Inside a spring balancer, a coiled strip sits in the open end of a rope drum. It needs closing in. Positions are from the drum's axis.

- Drum: end face 81.3 mm across, with a 70 mm chamber. At 0 degrees a notch for the anchor pin, 9.2 mm wide, widens the chamber to 39.2 mm from the axis. The 16 mm wide strip lies 0.5 mm below the face.
- Pilot holes for 2.2 mm tapping screws: 37.7 mm out, at 60, 180 and 300 degrees.
- Anchor pin, 5 mm: 35.4 mm out at 0 degrees and 0.2 mm to the left of that line. It stands 1.5 mm proud of the face but is rooted in only 3 mm of metal below the chamber. The spring pulls it sideways with up to 35 N.
- A fixed shaft, 18 mm across, passes through the middle while the drum turns.
- A fixed wall lies 6.5 mm beyond the face.
- Two per stand, 400 a year.

Keeping the coils in takes very little strength. The anchor pin is the real job: it stands about 18.5 mm out of a 3 mm seat, and the spring would work it loose. A close 5.2 mm hole in the cover steadies its free end. If the cover takes half of the 35 N, the hole's edge bears 17.5 / (5 × 0.8) = 4.4 MPa, so 0.8 mm sheet is enough.

The part is a flat disc, laser-cut from galvanised sheet with every hole in the same cut and no tooling. It is 81 mm across, just inside the drum's edge. The 19 mm centre hole clears the standing shaft by 0.5 mm all round.

Three 2.4 mm holes take the tapping screws. Sheet and screw heads together stay well inside the 6.5 mm to the fixed wall.

The part in build123d (millimetres):

```python
"""Spring cover."""

from math import cos, radians, sin
from build123d import *

SPRING_COVER_D, SPRING_COVER_BORE, SPRING_COVER_T, SPRING_SCREW_R, SPRING_SCREW_TURNS = 81, 19, 0.8, 37.7, (60, 180, 300)
STRIP_T = 0.6
SPIRAL_R = 12
SPIRAL_STEP = 0.4
SPIRAL_TURNS = 26
HOOK_R = 3
SPIRAL_RADII = [SPIRAL_R + k * SPIRAL_STEP for k in range(2 * SPIRAL_TURNS)]
ANCHOR_PIN = (5, 22)
ANCHOR = (SPIRAL_RADII[-1] + HOOK_R, HOOK_R - STRIP_T / 2 - ANCHOR_PIN[0] / 2)
Z = Vector(0, 0, 1)
UP = (Align.CENTER, Align.CENTER, Align.MIN)


def polar(radius, turn, z=0):
    return Vector(radius * cos(radians(turn)), radius * sin(radians(turn)), z)


def facing(place, way):
    """A place whose z points the given way."""
    return Location(Plane(Vector(place), z_dir=way))


def drill(places, way, diameter, depth):
    with Locations(*[facing(place, way) for place in places]):
        Cylinder(diameter / 2, depth, align=UP, mode=Mode.SUBTRACT)


with BuildPart() as cover:
    Cylinder(SPRING_COVER_D / 2, SPRING_COVER_T, align=UP)
    Hole(SPRING_COVER_BORE / 2)
    drill([polar(SPRING_SCREW_R, turn) for turn in SPRING_SCREW_TURNS], Z, 2.4, SPRING_COVER_T)
    drill([ANCHOR], Z, ANCHOR_PIN[0] + 0.2, SPRING_COVER_T)

result = cover.part
```
